The tilt pin of a solar array must neither slide out nor turn in the frame that it carries. The pin is 25 mm across and stainless. Right at the frame's outer face it has a flat-bottomed slot, 5.2 mm wide, whose floor lies 8.5 mm from the pin's axis. From that axis, the face has two M6 threads 23 mm to the slot's side, 17 mm above and below. A frame tube passes 36 mm above the axis. Friction in the bearings tries to turn the pin with up to 30 N m. It must come off with a spanner, outdoors, after years. We need 20 a year.

A flat plate in the slot stops both movements at once. Its sides hold the pin endways, and its straight edge lies along the slot's floor, so the pin can turn by little more than a degree, or by about 3 degrees if the plate slips outward by the 0.3 mm that its holes leave round the bolts.

The plate is 4.76 mm thick, which leaves 0.44 mm of play in the 5.2 mm slot. Its edge stands 0.2 mm off the floor, so it goes in without force. It enters the pin by nearly 4 mm.

It measures 26 x 54 mm. The length puts 10 mm between each screw's centre and the plate's end, and stays 9 mm below the frame tube. The holes are 6.6 mm, for M6 bolts into the frame.

I chose stainless 304 because the plate rubs on a stainless pin, where paint would wear off and rust would seize the joint. It is laser cut and needs no machining.

CAD program (build123d, mm):

```python
"""Keeper."""

from build123d import *

LEAF = 4.76
CLEAR = {3: 3.4, 4: 4.5, 5: 5.5, 6: 6.6, 8: 9, 10: 11, 12: 13.5}
PIN_D = 25
KEEPER_W, KEEPER_L, KEEPER_BITE, KEEPER_SCREWS = 26, 54, 4, [(23, -17), (23, 17)]


def pierce(points, d, about=(0, 0)):
    """Cuts round holes into the sketch that is being drawn."""
    with Locations(*[(about[0] + x, about[1] + y) for x, y in points]):
        Circle(d / 2, mode=Mode.SUBTRACT)


with BuildPart() as keeper:
    with BuildSketch():
        with Locations((PIN_D / 2 - KEEPER_BITE + 0.2 + KEEPER_W / 2, 0)):
            RectangleRounded(KEEPER_W, KEEPER_L, 3)
        pierce(KEEPER_SCREWS, CLEAR[6])
    extrude(amount=LEAF)

result = keeper.part
```
